Please design the link between a pull-out tray and its telescopic slides, one piece on each side, 100 a year. Tray and load weigh about 37 kg and travel 400 mm by hand.

Datum: the tray's top face, at its side edge, 304 mm behind its front edge.
- The tray is a 10 mm aluminium plate, 580 mm long. It has M5 threads 20 mm in from the edge, at 0 and ±220 mm along it.
- The slide's moving member stands upright against the tray's edge. It has M5 threads 16 mm above the datum, at ±239 mm. Its screws must go in from the tray's side, once the tray is in place.

The space above the tray is free for 40 mm inward, except for a hand latch, 25 mm across, that stands 290 mm in front of the datum. Dry hall; some oil from the screws carried.

One flat face must meet the tray and another the slide, at a right angle, so rolled angle already has the shape. I use 35 × 35 × 3 mm in S235, sawn to 512 mm. That leaves 17 mm beyond the outer slide screws.

The foot lies on the tray, and the tray hangs from it by three screws. Each side carries about 180 N at 17 mm from the web. If only 40 mm of foot around each screw works, the stress is 180 × 17 / (120 × 3² / 6) = 17 MPa.

All five holes are 5.5 mm, plain clearance for M5. The web holes sit 16 mm up, so a button head, 9.5 mm across, clears the foot by 8 mm and a key gets at it from inside.

The piece is drilled, then powder coated. The saw leaves sharp edges, and the front end stands 21 mm behind the hand latch, where fingers reach. So all edges of both ends have a 0.5 mm chamfer, cut before coating.

CAD program (OpenSCAD, mm):

```openscad
// Tray side.

$fn = 96;

CLEARANCE = 5.5;  // M5
SLIDE_Z = 192;
TRAY_Z = 176;
TRAY_SIDE = [35, 3, 512];  // width, wall, length
SIDE_SCREWS = [-239, 239];
SIDE_FOOT_SCREWS = [-220, 0, 220];
EDGE_BREAK = 0.5;  // the chamfer on cut edges that a hand meets
eps = 0.01;

// Flat bar along z about its middle, with both sawn ends chamfered
module flat(size, length) {
    hull() {
        linear_extrude(length - 2 * EDGE_BREAK, center = true)
            square(size);
        linear_extrude(length, center = true)
            translate([EDGE_BREAK, EDGE_BREAK])
                square([size[0] - 2 * EDGE_BREAK, size[1] - 2 * EDGE_BREAK]);
    }
}

// Angle along z about its middle: the foot runs along x, the web along y.
module angle(width, height, wall, length) {
    union() {
        flat([width, wall], length);
        flat([wall, height], length);
    }
}

// Clearance hole down along -z, through a wall whose face is at z = 0
module clear(d, depth) {
    translate([0, 0, -depth - eps])
        cylinder(d = d, h = depth + 2 * eps);
}

difference() {
    angle(TRAY_SIDE[0], TRAY_SIDE[0], TRAY_SIDE[1], TRAY_SIDE[2]);

    // Foot holes
    for (z = SIDE_FOOT_SCREWS)
        translate([20, TRAY_SIDE[1], z])
            rotate([-90, 0, 0])
                clear(CLEARANCE, TRAY_SIDE[1]);

    // Web holes
    for (z = SIDE_SCREWS)
        translate([TRAY_SIDE[1], SLIDE_Z - TRAY_Z, z])
            rotate([0, 90, 0])
                clear(CLEARANCE, TRAY_SIDE[1]);
}
```
